Round a glass lifter's frame runs a hand rail of 25 mm steel tube, by which a person steadies and turns the pane. The rail is made in two halves that meet at the top and at the bottom, and at each meeting point this part carries it. Measured from the frame's centre and from the back of its 5 mm base plate, the rail's axis is 391 mm out and 96 mm behind. The plate offers a tongue 36 mm wide that ends 350 mm out, but a cover's skirt occupies everything up to 300 mm. A person may pull with 400 N in any direction. All joints are permanent; 120 a year.

The foot must stand between the cover's skirt and the tongue's end, while the rail lies further out and further back, so the strut leans outward. A single plate on edge does this. I laser-cut it from 12 mm S235 and weld it at both ends. Its foot runs from 305 to 345 mm out, which leaves 5 mm for the weld at the tongue's end. At the top, a round seat of 25 mm takes the rail from the base plate's side. The plate's thickness straddles the joint between the halves, 6 mm on each, so one strut ties both together. For the strut, the worst pull is along the rail, across the plate: 400 N × 105 mm = 42 N m on the leaning plate's 33 x 12 mm section just above its foot, or 53 MPa. The weak place is the tongue under it. A pull inward and back, or outward and toward the glass, square to the line from the foot's inner end to the rail, bends it with 400 N × 129 mm = 52 N m; on its 36 x 5 mm section that is 344 MPa, and its S355 yields at 355. I therefore ask the base plate's designer to widen the tongue to 80 mm, which brings it down to 155 MPa. The strut fits the wider tongue unchanged, and must not be welded to the narrow one. The outer corner by the rail is rounded to 10 mm, as hands pass there. The laser leaves the edges along the plate's two faces sharp, so they are broken by 0.5 mm before welding; only the seat's stay as cut, as the rail is welded in there.

The part in FreeCAD (millimetres):

```python
"""Rail strut."""

import FreeCAD as App
import Part
from FreeCAD import Vector

CUP_H = 22
CUP_BRIDGE_T = 10
BASE_DEPTH = CUP_H + CUP_BRIDGE_T
BASE_T = 5
DECK_DEPTH = BASE_DEPTH + BASE_T
HAND_RAIL_D = 25
HAND_RAIL_DEPTH = 133
HAND_RAIL_END = 391
STRUT_T, STRUT_FOOT = 12, (305, 345)
STRUT_EDGE_BREAK = 0.5  # hands slide along the rail, and meet the plate's edges


def make_rail_strut():
    """In side view: x runs outward from the frame's centre, y backward from the glass; the base plate's back is y = 37."""
    corner = Vector(HAND_RAIL_END + 8, HAND_RAIL_DEPTH - 22, 0)
    points = [
        Vector(STRUT_FOOT[0], DECK_DEPTH, 0),
        Vector(STRUT_FOOT[1], DECK_DEPTH, 0),
        corner,
        Vector(HAND_RAIL_END + 8, HAND_RAIL_DEPTH, 0),
        Vector(HAND_RAIL_END - 18, HAND_RAIL_DEPTH, 0),
    ]
    part = Part.Face(Part.makePolygon(points + points[:1])).extrude(Vector(0, 0, STRUT_T))

    middle = corner + Vector(0, 0, STRUT_T / 2)
    part = part.makeFillet(10, [e for e in part.Edges if e.CenterOfMass.distanceToPoint(middle) < 0.01])

    # the outlines of both flat sides
    rims = [e for e in part.Edges if abs(e.CenterOfMass.z - STRUT_T / 2) > 1]
    part = part.makeChamfer(STRUT_EDGE_BREAK, rims)

    # the rail's seat, whose edges are welded
    seat = Part.makeCylinder(HAND_RAIL_D / 2, STRUT_T + 2, Vector(HAND_RAIL_END, HAND_RAIL_DEPTH, -1))
    return part.cut(seat)


result = make_rail_strut()
Part.show(result)
```
